Background: this piece closes the front of a stage light round the mouth of its reflector. All positions are from the beam's axis.

- Fixing points: four posts with M3 threads, 80 mm out on the x and y axes.
- Reflector: its bright mouth has a radius of 70.7 mm. Its flat rim reaches 76.7 mm and is pushed forward by a soft gasket; this piece must hold it back without reaching into the mouth.
- Housing opening: a circle of 92.7 mm radius, widened on both sides to x = ±96.5 between y = ±41.5. Straight edges run from there to the circle at 37 degrees from the x axis.
- Housing lugs at (±64.5, ±62) catch the piece after 0.5 mm of travel.
- Filter frames slide close across the front, so nothing but screw heads may stand up.
- A push of 100 N on the front.
- Touchable metal must be earthed, through the posts.
- 10,000 a year.

Everything here asks for a flat plate, so it is a 1.5 mm DC01 stamping, pierced and blanked in one stroke. It is powder coated black, with the back masked where posts and reflector touch it, so that the earth path is bare metal.

The mouth has a radius of 71 mm, 0.3 mm outside the reflector's, so only the sheet's thickness trims the widest rays. It still overlaps the reflector's rim by 5.7 mm. The outline follows the housing opening with a 1 mm gap: a radius of 91.7 mm, and two wings that reach x = ±95.5. Along the wings' sloping edges the gap widens, to about 1.75 mm at their corners.

The 3.4 mm screw holes leave 7 mm of metal toward the mouth and 10 mm outside, well over the thickness. Between the posts the ring may flex under a push, but the lugs stop it after 0.5 mm. The wings' corners are rounded to 3 mm.

The part in CadQuery (millimetres):

```python
"""Front ring."""

from math import cos, radians, sin
import cadquery as cq

M3_CLEAR = 3.4
RING_R = 91.7
RING_T = 1.5
MOUTH_R = 71
WING_ROOT = 37
WING_TIP = (95.5, 40)
SCREW_R = 80
POSTS = [(SCREW_R, 0), (0, SCREW_R), (-SCREW_R, 0), (0, -SCREW_R)]

x, y = WING_TIP
root = (RING_R * cos(radians(WING_ROOT)), RING_R * sin(radians(WING_ROOT)))

result = (
    cq.Workplane("XY")
    .moveTo(*root)
    .lineTo(x, y)
    .lineTo(x, -y)
    .lineTo(root[0], -root[1])
    .threePointArc((0, -RING_R), (-root[0], -root[1]))
    .lineTo(-x, -y)
    .lineTo(-x, y)
    .lineTo(-root[0], root[1])
    .threePointArc((0, RING_R), root)
    .close()
    .moveTo(0, 0)
    .circle(MOUTH_R)
    .pushPoints(POSTS)
    .circle(M3_CLEAR / 2)
    .extrude(RING_T)
    .edges("|Z and (<X or >X)")
    .fillet(3)
)
```
